A pressure switch watches the suction in the exhaust of an etching machine. Design the fitting through which its air tube meets the exhaust pipe.

- The pipe is horizontal, stainless, 101.6 mm outside with a 1.5 mm wall. An 8 mm hole is drilled in its lowest line. Right above the hole the pipe turns upward in a mitred bend, whose inner corner lies 0.8 mm to one side of the hole's centre; condensate from the upright pipe can drip off it.
- The tube's elbow comes from below. It has a male M5 thread 4 mm long and a hexagon 10 mm across flats that needs a flat seat.
- Alkaline condensate can run along the pipe's floor a few millimetres deep, and must not enter the tube.
- The fitting is joined to the pipe for good, without a leak, and is polished with it.
- Suction is at most 300 Pa, with practically no flow.
- 12 a year.

Tapping a pipe at its lowest point invites condensate, so the opening has to stand above the floor. I turn one piece of 304, which welds to the pipe and stands the alkali, with a spigot that goes up through the hole. It is 7.9 mm across and 18 mm long. After the 1.5 mm wall, 16.5 mm stands inside the pipe like a small chimney, and the liquid flows round it.

A chimney that is open at the top doesn't keep out drops from above: its mouth has a radius of 2.1 mm, and the bend's inner corner is only 0.8 mm off its centre, so what drips from there falls into the tube. I therefore leave the spigot's top shut, 2.5 mm thick at the core hole's edge and 1.2 mm over the drill's point, and let the air in through a 4 mm hole in its side. This hole slopes down and out at 45 degrees, so no falling drop gets in, and what creeps in from the spigot's side runs out again. Its lowest edge lies 5.7 mm above the pipe's floor, and liquid would have to stand 7.6 mm deep to run over into the core hole. The fitting is welded in with the side hole facing across the pipe, so that the draught doesn't blow into it.

Outside, a body 12.7 mm across and 7 mm long gives the weld a shoulder and the elbow's hexagon a flat seat. The thread is M5, 6 mm deep, for the elbow's 4 mm. Its 4.2 mm core hole simply runs on up the spigot to the side hole; with no flow to speak of, both are wide enough, and the spigot keeps a wall of 1.85 mm.

The part in CadQuery (millimetres):

```python
"""Tap boss, drawn upside down: z = 0 lies on the pipe's underside, and the spigot, toward -Z, points up into the pipe.

Its air hole stands above the pipe's floor, so that no condensate runs in from there, and its shut top keeps out drops.
"""

import cadquery as cq

PITCH = {3: 0.5, 4: 0.7, 5: 0.8, 6: 1, 8: 1.25, 10: 1.5, 12: 1.75}
TAP_D = 12.7
TAP_L = 7
TAP_SPIGOT = 8
TAP_RISE = 18
TAP_ROOF = 2.5  # left over the core hole
TAP_VENT, TAP_VENT_RISE = 4, 14  # the air hole in the spigot's side, and where its axis meets the core hole's
TAP_THREAD = 5
TAP_TAPPED = 6

result = (
    cq.Workplane("XY")
    .circle(TAP_D / 2)
    .extrude(TAP_L)
    .faces("<Z")
    .workplane()
    .circle((TAP_SPIGOT - 0.1) / 2)
    .extrude(TAP_RISE)
    .faces(">Z")
    .workplane()
    .cboreHole(TAP_THREAD - PITCH[TAP_THREAD], TAP_THREAD, TAP_TAPPED, TAP_L + TAP_RISE - TAP_ROOF)
    .cut(cq.Solid.makeCylinder(TAP_VENT / 2, TAP_D, cq.Vector(0, 0, -TAP_VENT_RISE), cq.Vector(1, 0, 1)))  # slopes down and out once fitted
)
```
